This deck closes the top of a satellite model's body and carries its antenna and sensors. Datum: body axis; (u, v) in mm.

- Frame: M6 bolts at (±280, ±224). Two 10 mm pins, fixed in the deck, at (±200, −224); the frame takes the one at u = +200 in a 10.5 mm hole, the other in a slot 10.5 mm wide and 16 mm long along u.
- Side skins' inner faces: u = ±321. Body walls end at v = ±238.
- A shelf overhangs through (−290, −238), (−262, −350), (−140, −410), (250, −410), (294, −290), (294, −238).
- Antenna: a drum, 372 outside with a 1 mm wall, on the axis; M6 at radius 162, at 30, 150 and 270 degrees.
- Star tracker: M6 at u = 240 and 286, v = −82 and 162.
- Mast: M6 at (−113, −361), (−91, −322), (−68, −281).
- Fittings: M5 at (−242, −300), (−250, −254), (184, −309), (248, −172); 3.5 mm screws at (−22, −368), (42, −368).
- 200 N sideways at the shelf's edge. Lifted off by hand. Humidity varies. Two a year.

One flat board with many holes suits a router, so I cut the deck from 12 mm plywood and paint it black. All holes come from one set-up, which keeps the antenna, mast and sensors true to each other.

It must drop between the side skins by hand, so its edges stop at u = ±318, 3 mm short of each. Wood moves with damp and the metal frame does not, so the four frame bolts get 8 mm holes for M6. The pins are glued into 10.2 mm holes.

The antenna's drum stands in a ring groove 3 mm wide and 4 mm deep, which holds its 1 mm wall to within 1 mm and hides the cut edge. Inside it, a 280 mm opening saves about 0.5 kg and still leaves wood round the screws at radius 162. Where the shelf meets the main board, the inner corners keep the cutter's 4 mm radius.

CAD program (CadQuery, mm):

```python
"""Deck."""

import math
import cadquery as cq

CLEAR = {4: 4.5, 5: 5.5, 6: 6.6, 10: 11}
TAPPING = {3.5: (2.8, 4, 6.6, 2.9), 4.8: (3.9, 5.5, 9.1, 4)}  # pilot, clearance hole, head, its height
TAPPING_CLEAR = TAPPING[3.5][1]
ROUTED_R = 4  # inside corners of routed sheet
GLUE_PLAY = 0.2
FRAME = 640
TUBE = 20
SKIN = 3
BOND = 1
HALF = FRAME / 2
UPPER_V = 238
DECK_T = 12
DECK_PLAY = 3
RISER_V = UPPER_V - SKIN - BOND - TUBE / 2
DECK_SCREW_U = 280
DECK_HOLE = 8
GUIDE_U = 200
GUIDE_D = 10
SKIN_AT = HALF + BOND
DECK_EDGE = SKIN_AT - DECK_PLAY
SHELF = [(-290, -UPPER_V), (-262, -350), (-140, -410), (250, -410), (294, -290), (294, -UPPER_V)]
HORN_AT, SENSOR_AT, DRUM_AT, CONE_AT = (-242, -300), (-250, -254), (184, -309), (248, -172)
MAST_AT = (-113, -361)
MAST_TURN = -29
MAST_SCREW_Y = (45, 92)
EARTH_AT = (10, -398)
EARTH_SCREWS = [(-32, 30), (32, 30)]
TRACKER_V = 40
TRACKER_U = 330
BRACKET_BOLT_U = (-44, -90)
BRACKET_BOLT_V = 122
PEDESTAL_D, PEDESTAL_T, GROOVE_B, GROOVE_DEPTH = 372, 1, 3, 4
GROUND_BORE = 280
BOLT_R = 162
SIGNS = (-1, 1)


def sin(degrees):
    return math.sin(math.radians(degrees))


def cos(degrees):
    return math.cos(math.radians(degrees))


def polar(r, degrees):
    return r * cos(degrees), r * sin(degrees)


PILLARS = [polar(BOLT_R, a) for a in (30, 150, 270)]
DECK_SCREWS = [(a * DECK_SCREW_U, b * RISER_V) for b in SIGNS for a in SIGNS]
GUIDES = [(s * GUIDE_U, -RISER_V) for s in SIGNS]
EARTH_HOLES = [(EARTH_AT[0] + x, EARTH_AT[1] + y) for x, y in EARTH_SCREWS]
BRACKET_BOLTS = [(u, s * BRACKET_BOLT_V) for s in SIGNS for u in BRACKET_BOLT_U]
BRACKET_HOLES = [(TRACKER_U + u, TRACKER_V + v) for u, v in BRACKET_BOLTS]
MAST_HOLES = [(MAST_AT[0] - y * sin(MAST_TURN), MAST_AT[1] + y * cos(MAST_TURN)) for y in MAST_SCREW_Y]
SHELF_HOLES = [(CLEAR[5], [HORN_AT, SENSOR_AT, DRUM_AT]), (CLEAR[6], [MAST_AT, *MAST_HOLES]), (TAPPING_CLEAR, EARTH_HOLES)]


def holes(points, d):
    return cq.Workplane("XY").pushPoints(points).circle(d / 2).extrude(DECK_T)


def deck_outline(back):
    return [(-DECK_EDGE, back), (-DECK_EDGE, -UPPER_V), *SHELF, (DECK_EDGE, -UPPER_V), (DECK_EDGE, back)]


def is_routed(edge):
    """The inside corners beside the shelf keep the cutter's radius."""
    center = edge.Center()
    return any(math.dist((center.x, center.y), p) < 0.01 for p in (SHELF[0], SHELF[-1]))


pedestal_groove = (
    cq.Workplane("XY", origin=(0, 0, DECK_T - GROOVE_DEPTH))
    .circle((PEDESTAL_D - PEDESTAL_T + GROOVE_B) / 2)
    .circle((PEDESTAL_D - PEDESTAL_T - GROOVE_B) / 2)
    .extrude(GROOVE_DEPTH)
)

part = (
    cq.Workplane("XY")
    .polyline(deck_outline(UPPER_V))
    .close()
    .extrude(DECK_T)
    .edges("|Z")
    .filter(is_routed)
    .fillet(ROUTED_R)
    .cut(holes([(0, 0)], GROUND_BORE))
    .cut(pedestal_groove)
)
for d, points in [*SHELF_HOLES, (CLEAR[5], [CONE_AT]), (CLEAR[6], PILLARS + BRACKET_HOLES), (DECK_HOLE, DECK_SCREWS), (GUIDE_D + GLUE_PLAY, GUIDES)]:
    part = part.cut(holes(points, d))

result = part
```
